A drone's battery and satellite receiver need a removable cover against rain and sun, through which the receiver still hears its satellites; 100 a year. From the aircraft's middle on the frame's top face, the cover rests on 8 mm spacers, 2 mm high, round M4 screws with 9 mm washers at (0, ±210), (±104, ±178), (±158, ±110) and (±132, 0), and its edge presses a foam gasket on the frame's rim, whose inner edge runs through (0, 199), (94, 169), (132, 112) and (122, 0). At y = 0 the rim's flat top ends at x = ±148. The battery with its straps rises 26 mm within x ±46 and y −95 to 115, the receiver 20 mm within 25 mm of (0, −128), and the nearest blade tips sweep to 233 mm from the middle.

Metal or carbon would deafen the receiver, so the lid is polycarbonate, which is also tough. The sheet must be a UV-stabilised grade, since plain polycarbonate yellows and turns brittle in the sun. At 100 a year one raised tool and 1 mm sheet are enough. Drawing thins the dome to about 0.87 mm.

The outline is 438 × 332 mm with a waist on each side, so that its edge stays on the rim and its ends stay 14 mm inside the blade tips. The dome rises 57 mm. Its curvature stiffens the thin sheet and sheds rain.

Each screw sits in a pocket with a flat floor 1 mm thick. The pockets open toward the edge, so water runs out, and their walls have 7° of draft to release from the tool. The holes are 5.5 mm for M4. Over 40 K the plastic grows by about 0.6 mm between the middle and an end screw, and the play of 0.75 mm takes that up. Two 6 mm holes in the dome take breather plugs.

The model, in CadQuery:

```python
"""Lid. z = 0 is its underside, which rests on the spacers, 2 mm above the frame's top face."""

import math
import cadquery as cq

LID_EDGE = ((0, 219), (40, 215), (75, 204), (108, 186), (137, 161), (157, 134), (166, 110), (161, 86), (149, 57), (142, 28), (140, 0))
LID_LEVELS = ((1, 1, 0), (0.965, 0.985, 7), (0.905, 0.955, 16), (0.81, 0.89, 27), (0.68, 0.78, 38), (0.52, 0.62, 47), (0.35, 0.43, 53), (0.18, 0.23, 56.2), (0.04, 0.05, 57))  # share of width, of length; height
LID_OVAL = (158, 219)  # the waist fades into this oval toward the crown
LID_WALL = 0.87
LID_SEAT = 1
LID_SCREWS = ((0, 210, 90), (104, 178, 55), (158, 110, 0), (132, 0, 0))  # x, y, the way its pocket opens
POCKET_R, POCKET_DRAFT, POCKET_FLARE, POCKET_H = 9.5, 7, 28, 40
LID_VENT, LID_VENT_D = (39, 61, 51.5), 6
LID_HOLE = 5.5  # under the washers


def all_round(quarter):
    """A closed row of points from its quarter, which runs from the y axis to the x axis."""
    half = [*quarter, *((x, -y) for x, y in quarter[-2::-1])]
    return [*half, *((-x, y) for x, y in half[-2:0:-1])]


def outline(quarter, z=0):
    """The smooth wire through such a row."""
    edge = all_round(LID_EDGE)
    steps = [0]
    for a, b in zip(edge, edge[1:] + edge[:1]):
        steps.append(steps[-1] + math.dist(a, b))
    points = [cq.Vector(x, y, z) for x, y in all_round(quarter)]
    return cq.Wire.assembleEdges([cq.Edge.makeSpline(points, periodic=True, parameters=steps)])


LID_HOLES = sorted({(sx * x, sy * y, (a if sx > 0 else 180 - a) * sy % 360) for x, y, a in LID_SCREWS for sx in (1, -1) for sy in (1, -1)})


def lid_levels(wall=0):
    """Level outlines of the lid's outer shape, or of what lies a wall's thickness inside it."""
    levels = []
    for k, (across, along, z) in enumerate(LID_LEVELS):
        below, above = LID_LEVELS[max(k - 1, 0)], LID_LEVELS[min(k + 1, len(LID_LEVELS) - 1)]
        slope_x, slope_y = (math.atan2(above[2] - below[2], (below[i] - above[i]) * LID_OVAL[i]) for i in (0, 1))
        sink = wall * math.cos((slope_x + slope_y) / 2)
        fade = min(1, 1.6 * (1 - across))
        shrink = (across - wall * math.sin(slope_x) / LID_OVAL[0], along - wall * math.sin(slope_y) / LID_OVAL[1])
        pulls = [1 - fade + fade / math.hypot(x / LID_OVAL[0], y / LID_OVAL[1]) for x, y in LID_EDGE]
        levels.append(outline([(x * shrink[0] * pull, y * shrink[1] * pull) for (x, y), pull in zip(LID_EDGE, pulls)], z - sink))
    return levels


def lid_pockets(radius, floor):
    """The twelve screw pockets, open toward the edge."""
    c, s = math.cos(math.radians(POCKET_FLARE)), math.sin(math.radians(POCKET_FLARE))
    back_x, back_y = -radius * s, radius * c
    front_x, front_y = back_x + 25 * c, back_y + 25 * s
    pocket = (
        cq.Workplane("XY", origin=(0, 0, floor))
        .moveTo(back_x, back_y)
        .threePointArc((-radius, 0), (back_x, -back_y))
        .lineTo(front_x, -front_y)
        .lineTo(front_x, front_y)
        .close()
        .extrude(POCKET_H, taper=-POCKET_DRAFT)
        .val()
    )
    return [pocket.moved(cq.Location((x, y, 0), (0, 0, angle))) for x, y, angle in LID_HOLES]


room = cq.Solid.makeLoft(lid_levels(LID_WALL)).cut(*lid_pockets(POCKET_R + LID_WALL - 0.4, -2))
holes = cq.Workplane("XY").pushPoints([(x, y) for x, y, _ in LID_HOLES]).cylinder(3 * LID_WALL, LID_HOLE / 2)
vents = (
    cq.Workplane("XY", origin=(0, 0, LID_VENT[2]))
    .pushPoints([(side * LID_VENT[0], LID_VENT[1]) for side in (1, -1)])
    .cylinder(10, LID_VENT_D / 2)
)

lid = cq.Solid.makeLoft(lid_levels()).cut(*lid_pockets(POCKET_R, LID_SEAT))
result = cq.Workplane(obj=lid).cut(room).cut(holes).cut(vents)
```
